Background: eight thin steel rods stand up out of a cabinet's roof and guide a wire cage that rises between them. Their tops need tying together.

Requirements, from the cage's axis and the level of the rod tops:
1. The rods are 6 mm thick, at radius 141, at 30°, 70°, 110°, 150°, 210°, 250°, 290° and 330°. They are fixed in the roof 181 mm below their tops.
2. The rods' inner sides are cut aslant at the top to lead the cage in; keep these clear.
3. Guide blocks on the cage come up inside, out to radius 143.
4. When the cage is down, its collar hangs round the rod tops, with an inner radius of 149 reaching 17 mm down, and its plate stops 3 mm above them.
5. A sideways push of 20 N on one rod should move it well under 1 mm.
6. Dry indoor use; 300 a year.
7. At assembly the cabinet's cover is lowered over the tied rods; its hole has a radius of 147.

There are only 4 mm of radius to work in, between the guide blocks at 143 and the cover's hole at 147. A thin hoop round the outside of the rods fits; a flat ring would be too narrow to weld well.

The hoop is 2 mm S235 strip, laser-cut, rolled and welded at its seam. Its inner radius of 144 touches the rods' outer sides and clears the blocks by 1 mm. Its outer radius of 146 leaves 1 mm to the cover's hole, so welds are ground flush on the outside, and 3 mm to the collar. It is 16 mm high and ends level with the rod tops, so the slanted inner sides stay free and the plate above keeps its 3 mm.

A single rod, free for 181 mm, would bend 20 × 181³ / (3 × 205,000 × 63.6) = 3 mm under the push. A stiff hoop would share it among all eight rods, which gives 3 / 8, or about 0.4 mm. The 2 mm strip bends, though. Under a push toward the axis it is pressed oval: its own stiffness against that is 9π × 205,000 × 10.7 / 145³ = 20 N/mm and the rods add 4 × 6.6 × 1.25 = 33 N/mm, so this costs another 20 / 53 = 0.4 mm, and shorter waves cost 0.2 mm. With rods that could tilt freely in the hoop, the push would move one by nearly 1 mm.

So the hoop is welded to each rod at its upper and lower edges, which also holds the rods' tops upright. Held fully, a rod is four times as stiff; counted as only twice, the three shares shrink to 0.2 mm each, or about 0.6 mm in all, which meets the need.

The model, in FreeCAD:

```python
"""Guide band. The origin lies on the cage's axis, level with the hoop's lower edge, 16 below the rod tops."""

import FreeCAD as App
import Part
from FreeCAD import Vector

ROD_D = 6
ROD_R = 141
BAND_H = 20
GUIDE_BAND_T = 2


def rolled_band(r, thickness, height):
    profile = Part.Face(Part.makePolygon([
        Vector(r - thickness, 0, 0),
        Vector(r - thickness, 0, height),
        Vector(r, 0, height),
        Vector(r, 0, 0),
        Vector(r - thickness, 0, 0),
    ]))
    return profile.revolve(Vector(0, 0, 0), Vector(0, 0, 1), 359.8)


band = rolled_band(ROD_R + ROD_D / 2 + GUIDE_BAND_T, GUIDE_BAND_T, BAND_H - 4)

result = band
Part.show(result)
```
